- Corner upright of an equipment cabin that stands on a steel deck. 48 a year.
- Bottom: flat deck plate, at height 0.
- Top: the underside of a roof frame, 50 mm wide, at 1,316 mm.
- Sheet wall panels with 25 mm deep edges, glazing or a doorway lie on its two inward sides.
- Carries its share of roof, walls and windows, about 60 kg. It should also stand a sideways push of 1 kN at the top before the walls are in.
- Dusty hall; painted with the rest of the cabin.

The sideways push governs, not the weight. A single post fixed at its foot sees 1 kN x 1.316 m = 1.3 kN m. A square tube of 50 x 50 x 3 mm has a section modulus of about 8.0 cm³ with its rounded corners, so the stress is near 164 MPa, below the 235 MPa at which S235 yields.

Tube beats angle here because it is equally stiff both ways and offers a flat face to the panels on each inward side. At 50 mm it also matches the roof frame's width, so the corner closes without a step.

The post is sawn square to 1,316 mm and welded at both ends. It has no holes: walls are welded to it and glazing is held by its own seal, so the inside of the tube stays closed to dust.

CAD program (FreeCAD, mm):

```python
"""Cabin post, drawn lying along x: its foot on the deck is at x = 0, its top at x = 1316."""

import FreeCAD as App
import Part
from FreeCAD import Vector

CABIN_H = 1366
TUBE = 50
TUBE_WALL = 3
TUBE_R = 4
POST_H = CABIN_H - TUBE


def rounded_bar(width, height, radius, length):
    """A bar along x, centred on the x axis, with its long edges rounded."""
    bar = Part.makeBox(length, width, height, Vector(0, -width / 2, -height / 2))
    long_edges = [e for e in bar.Edges if e.BoundBox.XLength > length / 2]
    return bar.makeFillet(radius, long_edges)


def box_tube(width, height, wall, radius, length):
    outer = rounded_bar(width, height, radius, length)
    inner = rounded_bar(width - 2 * wall, height - 2 * wall, radius - wall, length)
    return outer.cut(inner)


result = box_tube(TUBE, TUBE, TUBE_WALL, TUBE_R, POST_H)
Part.show(result)
```
